Design a holder that carries a printed label at the edge of a document pocket. Users clip it on, and slide it or take it off when sections change.

Pocket edge, measured inward from the centre of its bead: a soft PVC bead of 3 mm diameter over steel wire, then a PVC band 1.52 mm thick, ribbed as far as 3.5 mm and plain to 5.5 mm, then thin film.

Label: card, 13 x 50 mm and 0.3 mm thick, to be read from both sides and changed by hand.

The holder should go on with a push of about 5 N and keep its height while pockets are turned. It must keep the label in line with the page. Indoor use, with oily fingers; 250,000 a year.

Clear polypropylene shows both faces of the card and stands being sprung open again and again. One strip, 0.8 mm thick and 50 mm wide, is folded warm into the whole holder, so there is nothing to join.

The fold stands 15.5 mm out from the bead's centre, which gives the 13 mm card its place between fold and bead. The walls of the flag are 0.1 mm apart, so they pinch the 0.3 mm card. It slides in from either open end.

Toward the pocket the walls spread into two jaws. Their round seats have a radius of 1.4 mm on the 1.5 mm bead. Behind it they close to a waist of 0.16 mm, which presses on the 1.52 mm band and keeps the flag in line with the page. It is this narrow because the card spreads the walls too. With a waist of 1.32 mm, only 0.1 mm a side less than the band, and a pinch of 0.05 mm a side at 4 mm from the fold, the card would push the waist, 17 mm from the fold, out by at least 0.05 x 17 / 4 = 0.2 mm. The jaws would then stand 0.1 mm clear of the band on each side, and the holder could slip and tilt. So each jaw is folded 7 degrees further in where it leaves the flag, which brings the waist to 0.68 mm a side less than the band. At 8 degrees the jaws would meet. That alone would free the card: a strip held at the fold and pushed at 17 mm moves 0.077 times as far at 4 mm, here 0.05 mm, the whole of such a pinch. So the flag is also closed to 0.1 mm, and pinches the card by 0.1 mm a side, 4.5 mm from the fold. There the band lifts the walls by 0.096 x 0.68 = 0.07 mm, and 0.1 - 0.07 = 0.03 mm a side is left to pinch the card. The card by itself lifts the waist by 5.2 x 0.1 = 0.52 mm, and 0.68 - 0.52 = 0.16 mm a side is left to press on the band. The lips flare by 20 degrees, to ride over the bead when the holder is pushed on. Each jaw then opens by 1.42 mm, at about 1.7 N/mm, so against 2.4 N. The bent jaw's lip stands at about 27 degrees, and with a friction of 0.3 the two jaws take a push of about 4.6 N. The jaws' hold and the pinch on the card depend on accurate folds and need a test.

The model, in FreeCAD:

```python
"""Index tab. One fold of thin sheet: the flag points to +x and pinches the card, the jaws close on a bead along z."""

from math import copysign, cos, radians, sin, tan

import FreeCAD as App
import Part
from FreeCAD import Vector

BEAD = 3
WIRE = 1.8
FILM_T = 0.11
SHEET_T = 0.1
EDGING_T = (BEAD - WIRE) / 2
BAND_T = 2 * EDGING_T + 2 * FILM_T + SHEET_T
TAB_L, TAB_OUT, TAB_IN = 50, 15.5, 6  # length, and reach each way from the bead's centre
TAB_T, TAB_R = 0.8, 0.4  # sheet, and inside radius of its folds
TAB_BITE, PINCH = 0.1, 0.1  # a side: of the jaws on the edging before JAW_IN turns them, of the flag on the card
JAW_IN = 7  # degrees each jaw is folded further in, to press on the band with a card in the flag; at 8 the jaws meet
TAPER, RISE, FALL, FLARE = 5, 40, 25, 20  # slopes behind the fold, onto the bead, off it, and of the lip
CARD_T = 0.3


def along(heading):
    """Unit vector along a heading in degrees."""
    return Vector(cos(radians(heading)), sin(radians(heading)), 0)


def flip(point):
    """The point's image across the x axis."""
    return Vector(point.x, -point.y, 0)


def folded(x, thickness, folds):
    """Section of a folded sheet that crosses the x axis at x and is symmetric about it."""
    point, heading = Vector(x, 0, 0), 90
    right, left = [], []  # arcs on either side of the sheet: start, middle, end
    for flat, radius, angle in folds:
        point = point + along(heading) * flat
        if angle:
            bend = copysign(radius + thickness / 2, angle)
            centre = point - along(heading - 90) * bend
            spokes = [along(heading - 90 + turn) for turn in (0, angle / 2, angle)]
            right.append([centre + spoke * (bend + thickness / 2) for spoke in spokes])
            left.append([centre + spoke * (bend - thickness / 2) for spoke in spokes])
            point, heading = centre + spokes[-1] * bend, heading + angle

    half = along(heading - 90) * (thickness / 2)
    outer, inner = right[0][-1], left[0][-1]  # where the fold on the x axis ends

    upper = [*right[1:], [point + half], [point - half], *(arc[::-1] for arc in reversed(left[1:]))]
    lower = [[flip(p) for p in reversed(run)] for run in reversed(upper)]
    outer_fold = [flip(outer), Vector(x + thickness / 2, 0, 0), outer]
    fold = [inner, Vector(x - thickness / 2, 0, 0), flip(inner)]

    runs = [outer_fold, *upper, fold, *lower]
    edges = []
    for run, following in zip(runs, runs[1:] + runs[:1]):
        if len(run) == 3:
            edges.append(Part.Arc(*run).toShape())
        edges.append(Part.LineSegment(run[-1], following[0]).toShape())
    return Part.Face(Part.Wire(edges))


def slope(radius, level, angle):
    """A flat that leaves a round seat and bends back level at a half gap: its length, and the run of the whole."""
    sine, cosine = sin(radians(angle)), cos(radians(angle))
    reach = radius + TAB_T + TAB_R
    length = (reach * cosine - level - TAB_T - TAB_R) / sine
    return length, reach * sine + length * cosine


def tab_folds():
    """The tab's section from its fold to one lip: (flat, inside radius, angle)."""
    seat, slit = BEAD / 2 - TAB_BITE, CARD_T / 2 - PINCH
    (taper, behind), (rise, before) = slope(TAB_R, slit, TAPER), slope(seat, slit, RISE)
    fall, waist = slope(seat, BAND_T / 2 - TAB_BITE, FALL)
    lip = (TAB_IN - waist) / cos(radians(FLARE)) - (TAB_R + TAB_T) * tan(radians(FLARE))
    return [(0, TAB_R, 90 + TAPER), (taper, TAB_R, -TAPER), (TAB_OUT - TAB_T - TAB_R - behind - before, TAB_R, JAW_IN - RISE),
            (rise, seat, RISE + FALL), (fall, TAB_R, -FALL - JAW_IN - FLARE), (lip, 0, 0)]


tab = (
    folded(TAB_OUT - TAB_T / 2, TAB_T, tab_folds())
    .extrude(Vector(0, 0, TAB_L))
    .translated(Vector(0, 0, -TAB_L / 2))
)

result = tab
Part.show(result)
```
